This is the box of an outdoor 400 V machine switch (IP54). Datum: middle of the underside, y to the back, z up.

- Lid: 80 x 88 mm, seated at z 49; four 3.5 mm tapping screws at (±35, ±39), reaching down to z 38.7. A gasket 1.1 mm wide bears 1.3 mm in from the edge.
- Machine: two screws from below at x ±35, y 0, which must not enter the sealed space.
- Front wall: two buttons at x ±13.5, z 27.5, with 5.2 mm stems that must not tilt. One lands with 100 N, 13 mm ahead of the wall. A rubber boot, 53 x 43 mm, seals 7.8 mm ahead of it. Two 2.9 mm screws pass at x 0, z 9 and 46.
- Back wall: 19 mm grommet hole at z 17. A 13.3 mm cable is clamped by two 2.9 mm screws at x ±13, y 35.
- Self-extinguishing, insulating; 50,000 a year.

The box has to insulate, resist fire and carry many small guides, so I mould it in PC-ABS V0 with 2.5 mm walls and 0.6 degrees of draft. One slide forms the whole front, another the whole back with the cable entry, because these two outer faces stand upright, without draft.

The machine's screws go into channels let into the sides, 12.5 mm wide at the bottom and 7 mm deep. Their bosses hang inside these channels and are blind, so neither screw nor water reaches the live space.

Each button stem runs in a bush that stands 13 mm out of the wall. With the wall that gives almost 16 mm of guide for a 5.2 mm stem, and the bush's end is also the stop for the 100 N push. A raised guide round both buttons gives the boot its flat face at 7.8 mm.

The corner columns are cored from below, which avoids thick lumps under the lid screws. At the back a 2 mm rib forms the cable saddle. Its 11.5 mm bore bites 0.9 mm into the sheath.

CAD program (CadQuery, mm):

```python
"""Housing."""

from math import radians, tan
import cadquery as cq

DRAFT = 0.6
PILOT, CLEAR, BOSS = 2.3, 3.2, 5.8  # for 2.9 tapping screws
WIDTH, DEPTH, CORNER, WALL = 80, 88, 3.5, 2.5
SEAM = 49
SCREW_INSET = 5
CORNERS = [(i, j) for i in (-1, 1) for j in (-1, 1)]
LID_SCREWS = [(i * (WIDTH / 2 - SCREW_INSET), j * (DEPTH / 2 - SCREW_INSET)) for i, j in CORNERS]
CHANNEL_W, CHANNEL_DEEP, CHANNEL_TOP = 12.5, 7.5, 42
MOUNT_X, MOUNT_Z, MOUNT_PILOT = 35, 25, 3.2  # pilots for the machine's two screws
COLUMN_R = 4.3
CABLE_Z = 17
GROMMET_HOLE = 19
CLAMP_Y = 35
CLAMP_SPAN = 26
CLAMP_BORE = 11.5
TAKE_UP = 1.5
CLAMP_Z = CABLE_Z + 0.5
CLAMP_SCREWS = [(i * CLAMP_SPAN / 2, CLAMP_Y) for i in (-1, 1)]
FRONT_Z = 27.5
GUIDE_W, GUIDE_H, GUIDE_R, GUIDE_TOP = 53, 42, 7.5, 7.8
WELL_W, WELL_H, WELL_R, STEM, BUSH_D, BUSH_TOP = 22.6, 39, 6, 5, 9.2, 13
FRAME_SCREWS = [(0, -18.5), (0, 18.5)]
BUTTON_X = 13.5
BUTTONS = [(-BUTTON_X, 0), (BUTTON_X, 0)]


def place(solid, at, plane):
    """Copies of a solid at points of a plane."""
    return cq.Workplane(plane).pushPoints(at).eachpoint(lambda loc: solid.moved(loc), True)


def block(w, h, r, z0, z1, at=((0, 0),), plane="XY"):
    """Rounded rectangles at z0, narrowing by the draft toward z1."""
    outline = cq.Sketch().rect(w, h)
    if r:
        outline = outline.vertices().fillet(r)
    prism = cq.Workplane("XY", origin=(0, 0, z0)).placeSketch(outline).extrude(z1 - z0, taper=DRAFT)
    return place(prism.val(), at, plane)


def post(d, z0, z1, at=((0, 0),), plane="XY"):
    """Circles at z0, narrowing by the draft toward z1."""
    height = abs(z1 - z0)
    way = cq.Vector(0, 0, 1 if z1 > z0 else -1)
    cone = cq.Solid.makeCone(d / 2, d / 2 - height * tan(radians(DRAFT)), height, cq.Vector(0, 0, z0), way)
    return place(cone, at, plane)


def hole(d, z0, z1, at=((0, 0),), plane="XY"):
    cylinder = cq.Workplane("XY", origin=(0, 0, z0)).circle(d / 2).extrude(z1 - z0)
    return place(cylinder.val(), at, plane)


def pilot(d, z0, z1, at):
    """A drafted hole from z0, d across at half its depth."""
    return post(d + abs(z1 - z0) * tan(radians(DRAFT)), z0, z1, at)


def room():
    """The space inside the walls, passing within the corner columns."""
    r = COLUMN_R + (SEAM - WALL) * tan(radians(DRAFT))  # columns are widest at the floor
    size = 2 * (SCREW_INSET + r)
    columns = block(size, size, r, WALL, SEAM, [(i * WIDTH / 2, j * DEPTH / 2) for i, j in CORNERS])
    return block(WIDTH - 2 * WALL, DEPTH - 2 * WALL, 0, SEAM, WALL).cut(columns)


FRONT = cq.Plane((0, -DEPTH / 2, FRONT_Z), (1, 0, 0), (0, -1, 0))
REAR = cq.Plane((0, DEPTH / 2, CABLE_Z), (1, 0, 0), (0, 1, 0))

top, foot = WIDTH / 2, WIDTH / 2 - SEAM * tan(radians(DRAFT))
back = top - CHANNEL_DEEP
housing = (
    cq.Workplane("XZ", origin=(0, DEPTH / 2, 0))
    .polyline([(-foot, 0), (foot, 0), (top, SEAM), (-top, SEAM)])
    .close()
    .extrude(DEPTH)
    .edges("not (|X or |Y)")
    .fillet(CORNER)
    .faces("<Z")
    .edges()
    .fillet(1)
    .cut(room())
    .edges(cq.selectors.BoxSelector((-WIDTH, -DEPTH, WALL - 0.1), (WIDTH, DEPTH, WALL + 0.1)))
    .fillet(1)
    .cut(pilot(2.8, SEAM, SEAM - 11, LID_SCREWS))
    .cut(post(5, 0, SEAM - 13, LID_SCREWS))  # columns cored from below
    .cut(block(3, 1.8, 0, 0, SEAM - 1, [(i * (foot + 1.2), j * (DEPTH / 2 - 4.5)) for i, j in CORNERS]))  # lines that edge the side panels
)
for i in (-1, 1):  # side channels, each with a ribbed mounting boss
    housing = (
        housing.union(block(9, CHANNEL_W + 2 * WALL, 1, 1, CHANNEL_TOP + WALL, [(i * (back + 2.3), 0)]))
        .cut(block(2 * CHANNEL_DEEP, CHANNEL_W, 1, 0, CHANNEL_TOP, [(i * top, 0)]))
        .union(post(7.4, CHANNEL_TOP, MOUNT_Z, [(i * MOUNT_X, 0)]))
        .union(block(7.4, 1.5, 0.5, CHANNEL_TOP, MOUNT_Z, [(i * (MOUNT_X + 1), j * 2.3) for j in (-1, 1)]))
        .cut(pilot(MOUNT_PILOT, MOUNT_Z, CHANNEL_TOP - 1, [(i * MOUNT_X, 0)]))
    )
# button guide, on which the boot seals
housing = (
    housing.union(block(GUIDE_W, GUIDE_H, GUIDE_R, 0, GUIDE_TOP, plane=FRONT))
    .cut(block(WELL_W, WELL_H, WELL_R, GUIDE_TOP, 0, BUTTONS, FRONT))
    .cut(block(1.6, 31, 0.5, GUIDE_TOP, 0, plane=FRONT))
    .union(post(BUSH_D, 0, BUSH_TOP, BUTTONS, FRONT))  # long bushes keep the stems straight
    .cut(block(STEM + 0.5, STEM + 0.5, 1.5, BUSH_TOP, -2 * WALL, BUTTONS, FRONT))
    .cut(hole(CLEAR, -2 * WALL, GUIDE_TOP, FRAME_SCREWS, FRONT))
)
# cable entry, saddle and clamp bosses
housing = (
    housing.cut(hole(GROMMET_HOLE, -2 * WALL, 0, plane=REAR))
    .union(block(CLAMP_SPAN, 2, 0, WALL, CLAMP_Z - TAKE_UP, [(0, CLAMP_Y)]))
    .union(post(BOSS + 0.6, WALL, CLAMP_Z - TAKE_UP, CLAMP_SCREWS))
    .cut(hole(CLAMP_BORE, CLAMP_Y - DEPTH / 2 - 2, 0, plane=REAR))
    .cut(pilot(PILOT, CLAMP_Z - TAKE_UP, WALL + 1, CLAMP_SCREWS))
)

result = housing
```
